Design the piece that closes an open bearing seat after a joint's cross has been dropped into it. Datum: the seat's centre, x across the bracket, z up.

- The seat is 40 mm in diameter, in a cheek 27 mm thick whose top is cut off at z = 12.5. It still wraps some 257 degrees of the bearing cap, locates it and takes the leg's force.
- This piece must not disturb that location.
- A post of the bracket stands at x = -45 and rises to z = 31.5. The bracket's outer side is at x = 31.
- The cheek has an M6 thread, 15 mm deep, at x = -34.
- The cap's flange lies on the outside. Its two upper M5 screws, at x = ±20, z = 20, need threads here, with 11 mm of engagement.
- Non-magnetic, indoors. Needed: 120 a year.

Because the cheek already locates the cap, this piece only has to close the gap and hold two screws. Its arch is therefore 40.3 mm in diameter, 0.15 mm clear of the seat all round when centred. The M6 screw's 6.6 mm hole lets the piece shift 0.3 mm either way, though, and if it is tightened there, one end of the arch stands in the cap's way. So the M6 screw stays loose until the cap is in its seat and the cap's four screws are snug; tightened then, the piece can't push the cap off centre.

It is profiled from 6061-T6 plate, so every feature but one is a straight cut through the 27 mm thickness: the outline, the arch and both M5 holes. The remaining hole, for the M6 screw, comes from the top. Its head sinks 7 mm, which leaves 12 mm beneath it and puts 13 mm of a 25 mm screw into the cheek.

The piece is 19 mm high, with 11.3 mm over the crown of the arch and 5.6 mm between each M5 hole and the arch. It stops 0.6 mm short of the post, so that it seats on the cheek and not against the post. The outer top corner is cut off by 11 mm.

The model, in FreeCAD:

```python
"""Bridge."""

import FreeCAD as App
import Part
from FreeCAD import Vector

CLEAR = {4: 4.5, 5: 5.5, 6: 6.6, 8: 9, 10: 11, 12: 13.5}
BRACKET_W = 168
BRACKET_H = 90
CHEEK = 27
PAIR, AXIS_H, SEAT_D = 106, 58.5, 40
SPLIT_H, POST_W, SEAM, BRACKET_CORNER = 71, 16, 0.6, 11
BRIDGE_SCREW_X = 19
SINK_D, SINK_DEEP = 11, 7  # counterbore for ISO 4762 M6
CAP_SCREWS = [(sx * 20, sy * 20) for sx in (-1, 1) for sy in (-1, 1)]  # M5
BRIDGE_X0, BRIDGE_X1 = POST_W / 2 + SEAM - PAIR / 2, (BRACKET_W - PAIR) / 2
BRIDGE_Z0, BRIDGE_Z1 = SPLIT_H - AXIS_H, BRACKET_H - AXIS_H
BRIDGE_OUTLINE = [(BRIDGE_X0, BRIDGE_Z0), (BRIDGE_X1, BRIDGE_Z0), (BRIDGE_X1, BRIDGE_Z1 - BRACKET_CORNER), (BRIDGE_X1 - BRACKET_CORNER, BRIDGE_Z1), (BRIDGE_X0, BRIDGE_Z1)]
BRIDGE_SEAT = SEAT_D + 0.3  # the bracket alone centres the cap
BRIDGE_SCREW = Vector(BRIDGE_SCREW_X - PAIR / 2, 0, BRIDGE_Z1)

Y = Vector(0, 1, 0)
DOWN = Vector(0, 0, -1)

points = [Vector(x, -CHEEK / 2, z) for x, z in BRIDGE_OUTLINE]
bridge = Part.Face(Part.makePolygon(points + points[:1])).extrude(Y * CHEEK)

cuts = [Part.makeCylinder(BRIDGE_SEAT / 2, CHEEK + 2, Vector(0, -CHEEK / 2 - 1, 0), Y)]
for x, z in [p for p in CAP_SCREWS if p[1] > 0]:
    cuts.append(Part.makeCylinder(5 / 2, CHEEK + 2, Vector(x, -CHEEK / 2 - 1, z), Y))
cuts.append(Part.makeCylinder(CLEAR[6] / 2, BRIDGE_Z1 - BRIDGE_Z0 + 1, BRIDGE_SCREW, DOWN))
cuts.append(Part.makeCylinder(SINK_D / 2, SINK_DEEP, BRIDGE_SCREW, DOWN))
for tool in cuts:
    bridge = bridge.cut(tool)

result = bridge.removeSplitter()
Part.show(result)
```
